Under a drone's body, a shallow cover protects the power distribution board from spray and wet grass. The joint between cover and body has to keep water out.

- The body's underside is flat there.
- The cover's rim is 2 mm wide, with an outer outline of 142 × 174 mm and 28 mm corner radii.
- Four 10 mm round stops on the cover, at (±40, ±76) mm from its centre, touch the body and fix the gap at the rim to 2.1 mm.
- Leg seats begin 80 mm to either side of the centre.
- The seal must stay in place when the cover is taken off for repairs.
- 3,000 a year.

The gap is fixed at 2.1 mm, so the sheet's thickness sets the pressure. Closed-cell foam 3 mm thick is squeezed by 30%, which lets it follow small waves in two moulded faces without bowing the cover.

A steel-rule die cuts it as one closed ring, so there is no butt joint to leak. The ring is 4 mm wide over a 2 mm rim: it stands out 0.5 mm and reaches 1.5 mm inside, which forgives hand placement. Its inner edge still clears the round stops by 2.5 mm, so no foam gets trapped under them. The sheet is self-adhesive and stays on the body when the cover comes off.

The part in CadQuery (millimetres):

```python
"""Cover seal."""

import cadquery as cq

SEAL_SHEET = 3
COVER_SIZE = (142, 174)
COVER_CORNER = 28
COVER_WALL = 2


def cover_block(d):
    """The cover's outline moved inward by d, as thick as the seal sheet."""
    return (
        cq.Workplane("XY")
        .rect(COVER_SIZE[0] - 2 * d, COVER_SIZE[1] - 2 * d)
        .extrude(SEAL_SHEET)
        .edges("|Z")
        .fillet(COVER_CORNER - d)
    )


result = cover_block(-0.5).cut(cover_block(COVER_WALL + 1.5))
```
